Design the replaceable part that rubs along the ground and kerbs in place of a mower deck's side plate.

The side plate is upright steel, 4 mm thick. Take its front fixing hole as the datum, with x to the rear and z up. It has four 9 mm holes, at (0, 0), (181, 0), (341, 0) and (430, 17). Its lower edge runs from 12 mm below the datum at the front hole to 23 mm below at x 419, then level to x 459. A lashing eye, 16 mm across, stands out of the plate at (445, -10) and must stay clear.

The part may have to carry half of a 60 kg deck while sliding forward over stones and concrete. Dealers change it with hand tools. Each mower has one on either side, so 2,000 a year are needed, and the same part should fit both.

This piece is meant to be worn away and thrown out, so it should be cheap and quick to change. Flat 6 mm mild steel, laser-cut, does that. Being flat, it turns over to fit the other side. Four M8 bolts go through the plate's own holes.

Along its main run the lower edge is 29 to 32 mm below the datum, 10 to 17 mm lower than the side plate. On flat ground 9 mm of steel goes before the plate's bare rear corner touches. The front end rises at about 24 degrees so that it rides up on an edge instead of digging in. At the rear the strip steps up and narrows to reach the fourth hole, and passes the lashing eye with 6 mm to spare. The upper edge has four low raised lengths.

CAD program (build123d, mm):

```python
"""Wear strip, drawn flat: x runs to the rear and y is the brief's z. The front fixing hole, the brief's datum, lies at (-649, -117)."""

import math
from build123d import *

Z = Vector(0, 0, 1)
CLEAR = {3: 3.4, 4: 4.5, 5: 5.5, 6: 6.6, 8: 9, 10: 11, 12: 13}
STRIP_T, STRIP_BOLTS = 6, [(-649, -117), (-468, -117), (-308, -117), (-219, -100)]


def outline(corners):
    """A flat face through corners (u, v), or (u, v, radius) where they are rounded."""
    spots, turns = [Vector(c[0], c[1]) for c in corners], []
    for k, (corner, spot) in enumerate(zip(corners, spots)):
        back, on = (spots[k - 1] - spot).normalized(), (spots[(k + 1) % len(spots)] - spot).normalized()
        r, half = (corner[2] if len(corner) > 2 else 0), math.radians(back.get_angle(on)) / 2
        turns.append([spot + back * (r / math.tan(half)), spot + (back + on).normalized() * (r / math.sin(half) - r), spot + on * (r / math.tan(half))] if r else [spot])
    edges = []
    for turn, following in zip(turns, turns[1:] + turns[:1]):
        edges += [Edge.make_three_point_arc(*turn)] if len(turn) > 1 else []
        edges += [Edge.make_line(turn[-1], following[0])] if (turn[-1] - following[0]).length > 1e-6 else []
    return Face(Wire(edges))


def plate(corners, t, holes=(), middle=False):
    """A flat blank with round holes (x, y, d); it lies on z = 0, or has its middle there."""
    with BuildPart() as flat:
        with BuildSketch():
            add(outline(corners))
            for x, y, d in holes:
                with Locations((x, y)):
                    Circle(d / 2, mode=Mode.SUBTRACT)
        extrude(amount=t / 2 if middle else t, dir=Z, both=middle)
    return flat.part


corners = [(-677, -126, 3), (-633, -146, 10), (-268, -149, 2), (-268, -136), (-218, -134, 3), (-218, -114), (-207, -108, 4), (-207, -88, 4), (-262, -90, 3), (-262, -106)]
corners += [corner for x in (-290, -390, -490, -610) for corner in ((x + 20, -106), (x + 18, -101), (x - 18, -101), (x - 20, -106))] + [(-675, -106, 4)]

result = plate(corners, STRIP_T, [(*spot, CLEAR[8]) for spot in STRIP_BOLTS], middle=True)
```
